A frameless motor in an exoskeleton's joint drive needs its open end closed by a part that carries the second shaft bearing and the holding brake. The housing's seat face is zero: behind it lies a recess of 74, 6 deep, with four M3 threads on a 66.5 circle, and ahead of it the motor's bore of 60.05, with windings between 45.6 and 56 across from +1 and a rotor disc of 35 from +3.5. The bearing is 8 x 16 x 5 and ends at +3 against the shaft's shoulder, the brake (56 across, three M3 screws on a 50 circle, slipping at 0.8 N m) bolts on at -3.5, the rotor runs with a gap of only 0.6 to the stator, and 240 are needed a year.

The gap of 0.6 decides how this is made. The bearing seat must be true to the motor's bore, so the 60 mm pilot and the 16.02 seat are milled from 7075-T6 plate in one set-up.

The pilot is a thin ring, 1.5 high and 1.3 wide, that passes outside the windings. Inside it the plate stays flat, 1 clear of them.

The disc is 73 across and 3.5 thick. The bearing is longer than that, so a boss of 22 rises to +3 round it and stops 0.5 short of the rotor disc. A shoulder with a 14 bore holds the outer ring from behind.

The brake's M3 threads go right through the 3.5. That is little more than one diameter, but 0.8 N m on a radius of 25 is only 32 N across three screws. Four clearance holes of 3.4 take the screws into the housing.

CAD program (build123d, mm):

```python
"""Motor plate. The housing's seat face, zero in the brief, lies here at Z = 23; Z runs along the shaft, into the motor."""

import math
from build123d import *

CLEAR = {3: 3.4, 4: 4.5, 5: 5.5, 6: 6.6, 8: 9}
PLATE_BEARING_Z = 21
INPUT_OD = 19
MOTOR_OD = 16
INPUT_SEAT, MOTOR_SEAT = (round(d + 0.02, 2) for d in (INPUT_OD, MOTOR_OD))  # H7, with retaining compound
STATOR_OD = 60
MOTOR_PLATE_D, MOTOR_PLATE_Z, MOTOR_PLATE_TOP = 73, 19.5, 23


def ring(diameter, count, start=0.0, centre=(0, 0)):
    """The points of a bolt circle."""
    return [(centre[0] + diameter / 2 * math.cos(a), centre[1] + diameter / 2 * math.sin(a)) for a in (math.radians(start + 360 * k / count) for k in range(count))]


MOTOR_PLATE_SCREWS = ring(66.5, 4, 45)
BRAKE_SCREWS = ring(50, 3, 60)
MOTOR_PLATE_PROFILE = [(7, MOTOR_PLATE_Z), (MOTOR_PLATE_D / 2, MOTOR_PLATE_Z), (MOTOR_PLATE_D / 2, MOTOR_PLATE_TOP), (STATOR_OD / 2, MOTOR_PLATE_TOP), (STATOR_OD / 2, 24.2), (STATOR_OD / 2 - 0.3, 24.5), (28.7, 24.5), (28.7, MOTOR_PLATE_TOP),
                       (11, MOTOR_PLATE_TOP), (11, 26), (MOTOR_SEAT / 2 + 0.3, 26), (MOTOR_SEAT / 2, 25.7), (MOTOR_SEAT / 2, PLATE_BEARING_Z), (7, PLATE_BEARING_Z)]


def boss(d, z0, z1, points=((0, 0),), plane=Plane.XY, mode=Mode.ADD):
    with Locations(*[plane.location * Pos(x, y, (z0 + z1) / 2) for x, y in points]):
        Cylinder(d / 2, abs(z1 - z0), mode=mode)


def bore(d, z0, z1, points=((0, 0),), plane=Plane.XY):
    boss(d, z0, z1, points, plane, Mode.SUBTRACT)


def rounded_corner(before, corner, after, radius):
    """Start, middle and end of the arc that rounds a corner."""
    p = Vector(corner[:2])
    a, b = (Vector(before[:2]) - p).normalized(), (Vector(after[:2]) - p).normalized()
    half = math.radians(a.get_angle(b)) / 2
    return p + a * radius / math.tan(half), p + (a + b).normalized() * (radius / math.sin(half) - radius), p + b * radius / math.tan(half)


def outline(corners):
    """A face from its corners, each (x, y) or (x, y, radius)."""
    arcs = [rounded_corner(corners[k - 1], c, corners[(k + 1) % len(corners)], c[2]) if len(c) > 2 else (Vector(c),) for k, c in enumerate(corners)]
    edges = []
    for arc, following in zip(arcs, arcs[1:] + arcs[:1]):
        if len(arc) > 1:
            edges.append(Edge.make_three_point_arc(*arc))
        if (following[0] - arc[-1]).length > 1e-6:
            edges.append(Edge.make_line(arc[-1], following[0]))
    return Face(Wire(edges))


def turned(profile, plane=Plane.XY, mode=Mode.ADD):
    revolve(plane.location * (Plane.XZ * outline(profile)), Axis(plane.origin, plane.z_dir), mode=mode)


with BuildPart() as plate:
    turned(MOTOR_PLATE_PROFILE)
    bore(CLEAR[3], MOTOR_PLATE_Z, MOTOR_PLATE_TOP, MOTOR_PLATE_SCREWS)
    bore(3, MOTOR_PLATE_Z, MOTOR_PLATE_TOP, BRAKE_SCREWS)

result = plate.part
```
